The elbow motor of a welding robot stands out of the side of its housing and needs a cover against spatter, dust and knocks. Take the motor's axis and the housing's machined pad as datum, with x along the forearm and y up. The motor is 80 mm square up to 63 mm above the pad, then 66 mm round up to 89 mm; its encoder plug reaches 46 mm from the axis at 76 mm height, and leads must pass beside it. The pad surrounds a 152 mm opening and has M5 threads at (80, 88), (92, 26), (72, −50), (−8, −87), (−86, −14) and (−36, 80). The cover comes off for service. Yearly need: 400.

A deep, closed shape at 400 a year suits a sand casting in A356, with only the rim and screw seats milled.

The cap is 103 mm high with a 5 mm roof, so the inside stands 98 mm above the pad and clears the motor's end by 9 mm. It tapers from 99 mm radius at the foot to 64 mm at the crown. The taper draws easily from the sand and follows the motor, which is narrower at its end. Where the square body stops, about 15 mm remains beside its corners for the leads.

The foot bulges toward (80, 88) to take in the screw there. Each M5 screw has a boss of 10 mm radius inside. Its head sits 20 mm above the rim, in a scallop 12.7 mm wide that runs out through the sloping flank, so a straight key reaches it from outside.

The part in CadQuery (millimetres):

```python
"""Motor cap."""

import math
import cadquery as cq

DRAFT = math.tan(math.radians(1.5))  # on cast walls
STOCK = 3  # cast on where a face is machined
CLEAR = 5.5  # M5
CAP_H = 103
CAP_WALL = 5
CAP_FOOT = [(0, 0, 99), (99, 66, 12), (80, 90, 12)]
CAP_CROWN = [(0, 0, 64), (72, 28, 9), (44, 49, 9)]
CAP_SCREWS = [(80, 88), (92, 26), (72, -50), (-8, -87), (-86, -14), (-36, 80)]
CAP_GRIP = 20
EDGE = 3
BOSS = 10
NOTCH = 12.7  # width of the scallops that the screws' heads lie in


def grown(discs, by):
    return [(x, y, r + by) for x, y, r in discs]


def straights(discs):
    """The way that each straight of a band laid anticlockwise round discs (x, y, r) faces."""
    return [
        math.atan2(b[1] - a[1], b[0] - a[0]) - math.acos((a[2] - b[2]) / math.dist(a[:2], b[:2]))
        for a, b in zip(discs, discs[1:] + discs[:1])
    ]


def arcs(discs):
    """Start, middle and end of each arc of that band."""
    ways = straights(discs)
    out = []
    for k, (x, y, r) in enumerate(discs):
        sweep = (ways[k] - ways[k - 1]) % math.tau
        out.append([(x + r * math.cos(a), y + r * math.sin(a)) for a in (ways[k - 1], ways[k - 1] + sweep / 2, ways[k])])
    return out


def outline(discs, z=0):
    """The band as a closed wire."""
    bends = arcs(discs)
    band = cq.Workplane("XY", origin=(0, 0, z)).moveTo(*bends[0][0])
    for bend, after in zip(bends, bends[1:] + bends[:1]):
        band = band.threePointArc(bend[1], bend[2]).lineTo(*after[0])
    return band.close().val()


def tapered(levels, rounding):
    """A solid through levels (z, discs), with its top edge rounded."""
    solid = cq.Solid.makeLoft([outline(discs, z) for z, discs in levels], True)
    return cq.Workplane(obj=solid).faces(">Z").edges().fillet(rounding)


def notch(x, y):
    """Each scallop runs from its screw square out of the rim."""

    def reach(a):
        return max((cx - x) * math.cos(a) + (cy - y) * math.sin(a) + r for cx, cy, r in CAP_FOOT)

    way = min([math.atan2(y, x), *straights(CAP_FOOT)], key=reach)
    run = reach(way)
    return (
        cq.Workplane("XY", origin=(0, 0, CAP_GRIP))
        .center(x + run / 2 * math.cos(way), y + run / 2 * math.sin(way))
        .slot2D(run + NOTCH, NOTCH, math.degrees(way))
        .extrude(CAP_H)
    )


# The casting's outside
body = tapered([(0, CAP_FOOT), (6, grown(CAP_FOOT, -0.3)), (CAP_H, CAP_CROWN)], EDGE)

# Its hollow, which leaves a boss for each screw
room_h = CAP_H - CAP_WALL
room = tapered([(0, grown(CAP_FOOT, -CAP_WALL - 2)), (room_h, grown(CAP_CROWN, 1 - CAP_WALL))], 3)
boss_h = room_h + STOCK + 2
for x, y in CAP_SCREWS:
    boss = cq.Solid.makeCone(BOSS, BOSS + DRAFT * boss_h, boss_h, cq.Vector(x, y, -STOCK - 1), cq.Vector(0, 0, 1))
    room = room.cut(cq.Workplane(obj=boss))

tray = body.cut(room)
for x, y in CAP_SCREWS:
    tray = tray.cut(notch(x, y))

screw_holes = cq.Workplane("XY").pushPoints(CAP_SCREWS).circle(CLEAR / 2).extrude(CAP_GRIP + 1.5)

result = tray.cut(screw_holes)
```
